Please design the short beam that ties two long rails together at each end of a robot's tool frame; 400 a year. The datum is the middle of the frame's underside, with x along the rails.

The rails' inner faces are at y = ±135, and they are 90 mm high, from z = 0 to 90. The beam's centreline is at x = 155.5. M8 screws reach it from three sides:
- from below, at y = ±60, for a plate that carries an air cylinder;
- from above, at y = ±108, for two angle cleats;
- from the outer end, at y = ±63 and ±105, each at z = 22.5 and 67.5, for corner brackets.

The cylinder pushes up to 1,870 N, half of it on this beam. Users move brackets and plates when they change the sack format, so positions along y should stay adjustable. Keep it light.

Twelve screws in three faces, all adjustable along the beam, point to slotted profile. A solid bar would need twelve tapped holes and would fix every position.

I use 45 x 90 mm profile in 6063-T6, standing upright so that it is as high as the rails. Its 10 mm slots lie where the screws come: two in each tall face, at heights 22.5 and 67.5, and one in the middle of the top and of the underside. Slot nuts with M8 threads slide in from the ends before the frame is closed.

The piece is sawn to 270 mm, the distance between the rails, and anodised. It needs no other work.

Half the cylinder's push is 935 N, shared by two screws 75 mm from the ends. That bends the beam with 35 N m, which is little for a profile 90 mm deep.

The part in FreeCAD (millimetres):

```python
"""Cross member. The origin is the middle of the beam, which is x = 155.5, y = 0, z = 45 in the brief. Here x runs along the rails, y points up and z runs along the beam."""

import math
import FreeCAD as App
import Part
from FreeCAD import Vector


def polar(radius, degrees, about=(0, 0)):
    return about[0] + radius * math.cos(math.radians(degrees)), about[1] + radius * math.sin(math.radians(degrees))


def both(size):
    return -size, size


FRAME = (178, 180, -545)  # half its length, half its width over the rails' outer faces, underside from the robot's flange (not used here)
PROFILE = (45, 90)


def outline(corners):
    """A face inside corners (x, y)."""
    points = [Vector(x, y, 0) for x, y in corners]
    return Part.Face(Part.makePolygon(points + points[:1]))


def prism(face, z0, z1):
    return face.translated(Vector(0, 0, z0)).extrude(Vector(0, 0, z1 - z0))


def profile_section():
    """Outline and hollows of the 45 x 90 profile with its six 10 mm slots."""
    w, h = PROFILE[0] / 2, PROFILE[1] / 2
    half = [(-5, 0), (-5, 5), (-10, 5), (-10, 9), (-5.5, 13.5)]
    slot, corners = half + [(-a, depth) for a, depth in half[::-1]], []
    for turn, out, along, slots in ((0, w, h, both(w)), (90, h, w, [0]), (180, w, h, both(w)), (270, h, w, [0])):
        c, s = (round(v) for v in polar(1, turn))
        side = [(out, 2 - along), *((out - depth, at + a) for at in slots for a, depth in slot), (out, along - 2)]
        corners += [(c * x - s * y, s * x + c * y) for x, y in side]
    cores = [[polar(5, 30 * k, (0, y)) for k in range(12)] for y in both(w)]
    return corners, [*cores, [(-19, -9), (19, -9), (19, 9), (-19, 9)]]


CROSS_LENGTH = 2 * (FRAME[1] - PROFILE[0])
length = CROSS_LENGTH

corners, hollows = profile_section()
profile = prism(outline(corners), *both(length / 2))
profile = profile.cut([prism(outline(hollow), *both(length / 2)) for hollow in hollows])

result = profile
Part.show(result)
```
